A strap round the left upper arm carries a motion sensor, and its sleeve is too stretchy to hold it. This part ties the strap to the sleeve. Positions are down the arm from the shoulder's centre.

The strap is 40 mm wide, from 85 to 125 mm, and is stitched to this part only. The sleeve lies underneath from 85 to 250 mm, and is 1 mm thick. The arm is 83 × 92 mm at 85 mm and 98 × 98 mm at 170 mm. The outer side must stay free to stretch, because the sleeve is pulled on over the hand. The inner side rubs on the ribs when the arm hangs. Someone may tug the sensor's cable with about 35 N. Each jacket has one; we build 20 a year.

The strap needs a base that doesn't stretch, and the sleeve must still stretch to go on. A woven panel over the inner side alone does both: it leaves nearly all of the outer half of the knit free, and it takes the rubbing on the ribs.

It is 0.5 mm cloth, cut flat and stitched on the sleeve. It starts about 88 mm down, so most of the strap's width lies on it. From there it runs on to about 226 mm. The length past the strap spreads a 35 N tug over a long seam and not over a few stitches at the strap.

Its edges lie 4 mm to the inner side of the arm's axis at mid-length, so it covers a little under half the girth. They slant by 7°, and the panel is wider toward the elbow.

The part in CadQuery (millimetres):

```python
"""Arm panel left.

Its origin lies 157 mm down the arm from the shoulder's centre, and 4 mm to the inner side of the arm's axis.
+X points to the inner side, and +Z up the arm, leaning 7 degrees to the inner side.
"""

import math
import cadquery as cq

ARM = [  # z from the shoulder's centre with the arm straight; to the outer side, to the inner side, half depth
    (-530, 19, 31, 23),
    (-480, 25, 35, 28),
    (-450, 31, 38, 32),
    (-400, 37, 42, 38),
    (-330, 44, 46, 43),
    (-280, 43, 43, 42),
    (-230, 46, 45, 45),
    (-170, 52, 46, 49),
    (-145, 53, 43.5, 49),
    (-120, 53, 41, 49),
    (-85, 51, 32, 46),
    (-55, 42, 20, 36),
]
AROUND = 48  # points round a section
WOVEN = (1.3, 1.8)
ARM_PANEL = (88, 226, -4, 7)  # from, to, its edge across the arm, the edge's slant


def even(rows, count):
    """Rows at even steps, on curves that pass through the given ones and never overshoot them."""
    steps = [math.hypot(b[0] - a[0], b[1] - a[1]) for a, b in zip(rows, rows[1:])]
    rates = [[(v - u) / h for u, v in zip(a, b)] for a, b, h in zip(rows, rows[1:], steps)]
    slopes = [rates[0], *([2 * p * q / (p + q) if p * q > 0 else 0 for p, q in zip(a, b)] for a, b in zip(rates, rates[1:])), rates[-1]]
    out = []
    for i in range(count):
        s, k = i * sum(steps) / (count - 1), 0
        while k < len(steps) - 1 and s > steps[k]:
            s, k = s - steps[k], k + 1
        t, h = s / steps[k], steps[k]
        out.append([(1 + 2 * t) * (1 - t) ** 2 * a + t * (1 - t) ** 2 * h * p + t * t * (3 - 2 * t) * b + t * t * (t - 1) * h * q
                    for a, b, p, q in zip(rows[k], rows[k + 1], slopes[k], slopes[k + 1])])
    return out


def arm_ring(row):
    """Points round a level section, an ellipse."""
    z, outer, inner, half = row
    turns = [math.radians(70 + 360 * k / AROUND) for k in range(AROUND)]
    return [cq.Vector((outer - inner + (outer + inner) * math.cos(t)) / 2, half * math.sin(t), z) for t in turns]


def grown(rings, height):
    """The rings moved outward, square to their surface; the first and the last stay flat."""
    out = []
    for i, ring in enumerate(rings):
        flat = (ring[AROUND // 3] - ring[0]).cross(ring[2 * AROUND // 3] - ring[0])
        along = [rings[i + 1][k] - rings[i - 1][k] if 0 < i < len(rings) - 1 else flat for k in range(AROUND)]
        out.append([p + (ring[(k + 1) % AROUND] - ring[k - 1]).cross(along[k]).normalized() * height for k, p in enumerate(ring)])
    return out


def closed(ring):
    return cq.Wire.assembleEdges([cq.Edge.makeSpline(ring, periodic=True, parameters=list(range(len(ring) + 1)))])


def arm(height):
    """The straight arm's form, hanging from the shoulder's centre, with its outer side toward +X."""
    rings = [arm_ring(row) for row in even(ARM, 26)]
    return cq.Solid.makeLoft([closed(ring) for ring in grown(rings, height)])


start, end, edge, slant = ARM_PANEL
length = end - start

# the panel's place on the arm, with +X its middle
place = (
    cq.Location((edge, 0, -(start + end) / 2))
    * cq.Location((0, 0, 0), (0, 1, 0), -slant)
    * cq.Location((0, 0, 0), (0, 0, 1), 180)
)

# Cloth that lies on the arm, between the layer's two heights and inside a block
inside, outside = [cq.Workplane(obj=arm(height).moved(place.inverse)) for height in WOVEN]

result = (
    outside
    .intersect(cq.Workplane("XY").box(90, 180, length, centered=(False, True, True)))
    .cut(inside)
)
```
